- Ties together the upper ends of the two pins on which a drone's propeller blades fold.
- Datum: the rotor's axis and the top of the blade holder below.
- The pins stand at ±36 mm, are 7.97 mm across, end 3 mm above the datum face with a 0.4 mm chamfer, and have M5 threads in their ends.
- Blade roots, rounded to an 11 mm radius about each pin, turn underneath.
- On each root lie a 20 mm friction washer and a disc spring, 16 mm across. At its working height the spring's top is 0.55 mm above the datum face; the bridge must press it there.
- Each blade pulls its pin outward with 2.7 kN at 4,600 rpm. About half, 1.4 kN, comes to this part.
- It must come off with hand tools to change a blade.
- Outdoors, in spray mist. Yearly number: 480.

Two equal and opposite pulls make this a tie bar. I mill it from 6061 as a flat link, 5 mm thick and 22 mm wide, with ends rounded like the blade roots.

Two sockets, 8 mm across and 3 mm deep, fit closely over the pins and stop on their ends. An M5 screw through a 5.5 mm hole above each draws the bridge down to that stop, so the spring's squeeze is set by the sizes and not by the fitter.

Round each socket is a seat 0.55 mm deep and 20.4 mm across, wider than the washer, so a thick stack can rise into it.

Seat and chamfer leave the pin 2.05 mm of socket to bear on: 1,400 / (8 × 2.05) = 85 MPa. The section through a socket has about 68 mm² left, or 21 MPa. Both are far below the alloy's yield. All the fitting features are cut from the underside in one setting, which keeps the 72 mm spacing true.

The part in OpenSCAD (millimetres):

```openscad
// Blade bridge.
// It is screwed down on the ends of both pins, which so stand in double shear.

$fn = 96;

CLEAR_5 = 5.5;
BLADE_X = 36;
ROOT_W = 22;
BLADE_WASHER_D = 20;
BLADE_PIN_D = 8;
DISC_SEAT = [BLADE_WASHER_D + 0.4, 0.55];
BRIDGE_T = 5;
BRIDGE_SOCKET = 3;
eps = 0.01;

BLADE_PIVOTS = [[BLADE_X, 0], [-BLADE_X, 0]];

// A hole up from the underside.
module plain_hole(d, depth) {
    translate([0, 0, -eps])
        cylinder(d = d, h = depth + eps);
}

module blade_bridge() {
    difference() {
        linear_extrude(BRIDGE_T)
            hull()
                for (p = BLADE_PIVOTS)
                    translate(p) circle(d = ROOT_W);

        for (p = BLADE_PIVOTS)
            translate(p) {
                plain_hole(CLEAR_5, BRIDGE_T + eps);
                plain_hole(BLADE_PIN_D, BRIDGE_SOCKET);
                plain_hole(DISC_SEAT[0], DISC_SEAT[1]);
            }
    }
}

blade_bridge();
```
